- Top of a humanoid's right upper arm: takes the shoulder roll drive's motion and carries the arm below.
- Datum: where the roll axis meets the shoulder's pitch axis. x down the arm, y outward, f forward.
- Roll output at f = 45, facing forward: pilot 25 mm and 2 mm high, six M4 threads 6 mm deep on 40 mm, the first 30° from x, a 3 mm dowel at x = 20 that stands out 5 mm.
- Behind it the shoulder turns through 120°. It reaches f = 42, and 49 mm from the roll axis on the side toward the arm.
- Arm tube, 91 mm across: butts on at x = 90, centred on y = 30. It has a 44 mm spigot 3 mm long, four M4 screws on 62 mm, the first 45° from y, and a hole at y = 61, f = 0 for a 5 mm dowel that is pressed into this part.
- One 4 mm cable runs from the shoulder through the foot into the arm tube.
- A light cover continues the outside to the rear, with two M3 screws at x = 69, y = 10 and 42, against a face at f = 38.
- Peak 35 N m about any axis. The arm is visible, so it should look of one piece.
- Ten a year of this hand.

The part is an angle: a face in front of the shoulder and a foot across the arm. I mill it from a 7075-T6 block, since a load-bearing corner and a visible skin are both wanted in small numbers.

The outside is one smooth body that runs from a rounded, nearly square shoulder into the round tube. A ball mill cuts it, and the cover takes the rest of the same body.

The front plate is 5 mm thick, from f = 45 to 50, which leaves the shoulder 3 mm. A 75 mm disc adds 3 mm round the output, so that the six M4 heads sink in flush over 4 mm of metal.

From x = 54, past the shoulder's 49 mm sweep, the plate thickens inward to 12 mm. Toward the foot the round outside thins it again, to 9 mm in the middle. The added metal stiffens the corner and gives the cover's screws their threads.

The foot is 6 mm thick, with a through bore for the tube's spigot and for the cable, and tapped holes round it.

The part in CadQuery (millimetres):

```python
"""Arm yoke right. The round face with six screws, and the foot that carries the sleeve.
It is drawn as the left one, with Z forward, and mirrored at the end: in the result forward is -Z. The origin is the brief's datum."""

import math
import cadquery as cq

ARM_OUT = 30
PITCH = {2: 0.4, 2.5: 0.45, 3: 0.5, 4: 0.7, 5: 0.8, 6: 1, 8: 1.25}
CLEAR = {2: 2.4, 2.5: 2.9, 3: 3.4, 4: 4.5, 5: 5.5, 6: 6.6, 8: 9}
HEAD = {2.5: 4.5, 3: 5.5, 4: 7, 5: 8.5, 6: 10, 8: 13}
LEAD_IN = 0.4
OUT_HEIGHT, OUT_BOLTS, PILOT, DOWEL = 8, (40, 4, 6), 25, 3
NECK_PLATE = 6
SHOULDER_SEAT = 37
YOKE_END = 90
YOKE_FACE = 50
YOKE_DISC = (75, 3)
YOKE_STEP = (54, 38)
YOKE_ROWS = [(-52, -52, 52, -53, 53, 7), (25, -46, 64, -53, 53, 5), (55, -30, 73, -51, 51, 3), (YOKE_END, -16, 76, -46, 46, 2)]
YOKE_OUT = SHOULDER_SEAT + OUT_HEIGHT
YOKE_FOOT = (YOKE_END, ARM_OUT, 0)
YOKE_PLATE, YOKE_BOLTS = 4, [(69, 10), (69, 42)]
SLEEVE_BOLTS = 62
SLEEVE_SPIGOT = (44, 3)
SLEEVE_PIN = 5
SLEEVE_DOWEL = [(SLEEVE_BOLTS / 2, 0)]


def section(x, y0, y1, z0, z1, n):
    """The outline across X at x: y0 to y1 wide, z0 to z1 high. n: 2 an ellipse, 3 full, 6 nearly square."""
    y, half, edges = (y0 + y1) / 2, (y1 - y0) / 2, []
    for high in (z1, z0):
        turns = [k * math.pi / 400 for k in range(401)]
        rise = [abs(math.sin(t)) ** (2 / n) if 0 < k < 400 else 0 for k, t in enumerate(turns)]
        fine = [cq.Vector(x, y + half * math.copysign(abs(math.cos(t)) ** (2 / n), math.cos(t)), high * r) for t, r in zip(turns, rise)]
        run = [0]
        for a, b in zip(fine, fine[1:]):
            run.append(run[-1] + (b - a).Length)
        points = [fine[0]]
        for k in range(1, 12):
            s = run[-1] * k / 12
            i = sum(r <= s for r in run) - 1
            points.append(fine[i] + (fine[i + 1] - fine[i]) * ((s - run[i]) / (run[i + 1] - run[i])))
        points.append(fine[-1])
        ways = [cq.Vector(0, 0, math.copysign(run[-1] / 12, way * high)) for way in (1, -1)]
        edges.append(cq.Edge.makeSpline(points, tangents=ways, parameters=list(range(13)), scale=False))
    return cq.Wire.assembleEdges(edges)


def rounded(s, depth):
    """Rows that close the end s over depth: a barrel about Z, which narrows at its tip."""
    x, y0, y1, z0, z1, n = s
    y, out = (y0 + y1) / 2, []
    for f in (0.12, 0.2, 0.3, 0.4, 0.5, 0.6, 0.7, 0.8, 0.87, 0.93, 0.97, 0.99, 1):
        fz = 1 - (1 - f) ** 4 * 1.3
        out.append((x + depth * (1 - math.sqrt(1 - f * f)), y + (y0 - y) * f, y + (y1 - y) * f, z0 * fz, z1 * fz, n))
    return out


def even(rows):
    """Rows at even steps, on curves that pass through the given ones and never overshoot them: a loft through uneven sections bulges."""
    steps = [math.hypot(b[0] - a[0], max(abs(v - u) for u, v in zip(a[1:5], b[1:5]))) for a, b in zip(rows, rows[1:])]
    rates = [[(v - u) / h for u, v in zip(a, b)] for a, b, h in zip(rows, rows[1:], steps)]
    slopes = [rates[0], *([2 * p * q / (p + q) if p * q > 0 else 0 for p, q in zip(a, b)] for a, b in zip(rates, rates[1:])), rates[-1]]
    out, count = [], 40
    for i in range(count):
        s, k = i * sum(steps) / (count - 1), 0
        while k < len(steps) - 1 and s > steps[k]:
            s, k = s - steps[k], k + 1
        t, h = s / steps[k], steps[k]
        out.append([(1 + 2 * t) * (1 - t) ** 2 * a + t * (1 - t) ** 2 * h * p + t * t * (3 - 2 * t) * b + t * t * (t - 1) * h * q
                    for a, b, p, q in zip(rows[k], rows[k + 1], slopes[k], slopes[k + 1])])
    return out


def yoke_skin():
    """The top of the left upper arm: X down the arm, Y outward, Z forward."""
    rows = even(rounded(YOKE_ROWS[0], -YOKE_ROWS[0][0]) + YOKE_ROWS[1:])
    return cq.Workplane(obj=cq.Solid.makeLoft([section(*r) for r in rows]))


def yoke_parting():
    """What the cowl takes of the skin, seen from the side."""
    (x, z), cheek, foot = YOKE_STEP, YOKE_OUT, YOKE_END - NECK_PLATE
    points = [(-100, -100), (foot, -100), (foot, z), (x, z), (x, cheek), (-100, cheek)]
    return cq.Workplane("XZ").polyline(points).close().extrude(100, both=True)


def lead_in(d, at, way):
    """The cone at the mouth of a bore."""
    return cq.Solid.makeCone(d / 2 + LEAD_IN, d / 2, LEAD_IN, pnt=cq.Vector(*at), dir=cq.Vector(*way))


face = cq.Workplane("XY", origin=(0, 0, YOKE_FACE))
yoke = (
    yoke_skin()
    .cut(yoke_parting())
    .cut(face.rect(200, 200).extrude(50))
    .union(cq.Workplane("XY", origin=(0, 0, YOKE_FACE)).circle(YOKE_DISC[0] / 2).extrude(YOKE_DISC[1]))
)

# What a link has for an output flange: pilot bore, dowel hole and bolt circle.
circle, m, count = OUT_BOLTS
yoke = (
    yoke.copyWorkplane(cq.Workplane("XY", origin=(0, 0, YOKE_OUT)))
    .circle(PILOT / 2).cutBlind(3)
    .pushPoints([(circle / 2, 0)]).circle(DOWEL / 2).cutBlind(5.5)
    .polarArray(circle / 2, 180 / count, 360, count).circle(CLEAR[m] / 2).cutBlind(YOKE_PLATE)
    .copyWorkplane(cq.Workplane("XY", origin=(0, 0, YOKE_OUT + YOKE_PLATE)))
    .polarArray(circle / 2, 180 / count, 360, count).circle((HEAD[m] + 0.5) / 2).cutBlind(10)
    .cut(lead_in(PILOT, (0, 0, YOKE_OUT), (0, 0, 1)))
)

yoke = (
    yoke.copyWorkplane(cq.Workplane("YZ", origin=YOKE_FOOT))
    .circle(SLEEVE_SPIGOT[0] / 2).cutBlind(-NECK_PLATE)
    .polarArray(SLEEVE_BOLTS / 2, 45, 360, 4).circle(4 / 2).cutBlind(-NECK_PLATE)
    .pushPoints(SLEEVE_DOWEL).circle(SLEEVE_PIN / 2).cutBlind(-NECK_PLATE)
    .cut(lead_in(SLEEVE_SPIGOT[0], YOKE_FOOT, (-1, 0, 0)))
)

# Blind threads, drilled two pitches deeper.
yoke = (
    yoke.copyWorkplane(cq.Workplane("XY", origin=(0, 0, YOKE_STEP[1])))
    .pushPoints(YOKE_BOLTS).circle(3 / 2).cutBlind(6.5)
    .pushPoints(YOKE_BOLTS).circle((3 - PITCH[3]) / 2).cutBlind(6.5 + 2 * PITCH[3])
)

result = yoke.mirror("XY")
```
